- Connects a motor shaft to the disc of its holding brake; the disc must slide freely along it.
- Datum: a shoulder on the shaft, distances to the rear.
- Shaft seat 27.98 mm, from the shoulder to a circlip at 20 mm. An 8 mm wide key stands 3 mm proud; the shoulder has a small root radius.
- Disc: 2 mm thick, from 12.2 to 14.2 mm. Its opening has 18 tooth spaces 4.5 mm wide, 48.9 mm across between them and 53.4 mm across their floors, with all corners rounded to 0.5 mm.
- The disc is pushed on from the rear, unseen, when the motor is closed. On its way it passes over the shaft's rear bearing, 47 mm across.
- Room: inside the brake's 56 mm bore.
- Holding torque up to 16 N m, with small reversals at rest.
- Dry, about 95 °C.
- Quantity: 20,000 a year.

External teeth and an internal keyway in one piece would take several cuts from bar, but a press forms both along the axis in one stroke. I sinter the hub, then turn the chamfers, harden it against fretting and grind the bore and the length.

The teeth are 4.4 mm wide, 48.5 mm at the root and 53 mm at the tip, so the disc has 0.1 mm of play. At 16 N m each of the 18 teeth carries about 35 N, some 15 MPa on the 2 mm disc, as the rounded corners leave only 1.1 mm of each flank's height in touch.

The disc needs only a short spline, so the teeth cover the rear 10 mm and the rest is a plain 41 mm boss. The tooth ends at the rear have a 1 mm lead-in, to help the disc find them unseen. The keyway is 3.3 mm deep, which clears the key's top by 0.3 mm and leaves 3.2 mm of wall in the boss, down to 2.8 mm at the keyway's corners. Chamfers of 0.6 mm in the bore clear the shoulder's root.

The part in build123d (millimetres):

```python
"""Brake hub. Its spline is wider than the rear bearing, which passes through the brake's disc. The bore's chamfers clear the root of the shaft's shoulder.

z = 0 is the hub's rear end, at the circlip; z runs forward to the shaft's shoulder at z = 20."""

from build123d import *

HUB_KEY, BRAKE_SEAT_D = (8, 7, 18), 28
SPLINES = 18
SPLINE_ROOT = 48.5
SPLINE_TIP = 53
SPLINE_W = 4.4
SPLINE_LEAD = 1
HUB_L = 20
HUB_BOSS_D = 41
HUB_BOSS_L = 10
HUB_KEYWAY = 3.3
HUB_CHAMFER = 0.6
UP = (Align.CENTER, Align.CENTER, Align.MIN)
OUTWARD = (Align.MIN, Align.CENTER)


def half_section(points):
    """The section of a turned shape from (radius, z) or (radius, z, corner radius)."""
    with BuildSketch(Plane.XZ) as section:
        Polygon(*[p[:2] for p in points], align=None)
        for r, z, corner in (p for p in points if len(p) == 3):
            fillet(section.vertices().sort_by_distance((r, z, 0))[0], corner)
    return section.sketch


def spline(play):
    with BuildSketch() as outline:
        Circle(SPLINE_ROOT / 2 + 2 * play)
        with PolarLocations(0, SPLINES):
            Rectangle(SPLINE_TIP, SPLINE_W + play, align=OUTWARD)
        Circle(SPLINE_TIP / 2 + 2 * play, mode=Mode.INTERSECT)
        fillet(outline.vertices(), 0.5)
    return outline.sketch


def hub_bore(diameter):
    with BuildSketch() as bore:
        Circle(diameter / 2)
        RectangleRounded(BRAKE_SEAT_D / 2 + HUB_KEYWAY, HUB_KEY[0] + 0.02, 0.25, align=OUTWARD)
    return bore.sketch


HUB_LEAD_IN = [(SPLINE_TIP / 2 - SPLINE_LEAD, 0), (SPLINE_TIP / 2 + 0.5, SPLINE_LEAD + 0.5)]
HUB_BORE = [(BRAKE_SEAT_D / 2 + HUB_CHAMFER, 0), (BRAKE_SEAT_D / 2, HUB_CHAMFER), (BRAKE_SEAT_D / 2, HUB_L - HUB_CHAMFER), (BRAKE_SEAT_D / 2 + HUB_CHAMFER, HUB_L)]

with BuildPart() as hub:
    extrude(spline(0), amount=HUB_L - HUB_BOSS_L)
    Cylinder(HUB_BOSS_D / 2, HUB_L, align=UP)
    extrude(hub_bore(BRAKE_SEAT_D), amount=HUB_L, mode=Mode.SUBTRACT)
    revolve(half_section([*HUB_LEAD_IN, (HUB_LEAD_IN[1][0], 0)]), Axis.Z, mode=Mode.SUBTRACT)
    revolve(half_section([(0, 0), *HUB_BORE, (0, HUB_L)]), Axis.Z, mode=Mode.SUBTRACT)

result = hub.part
```
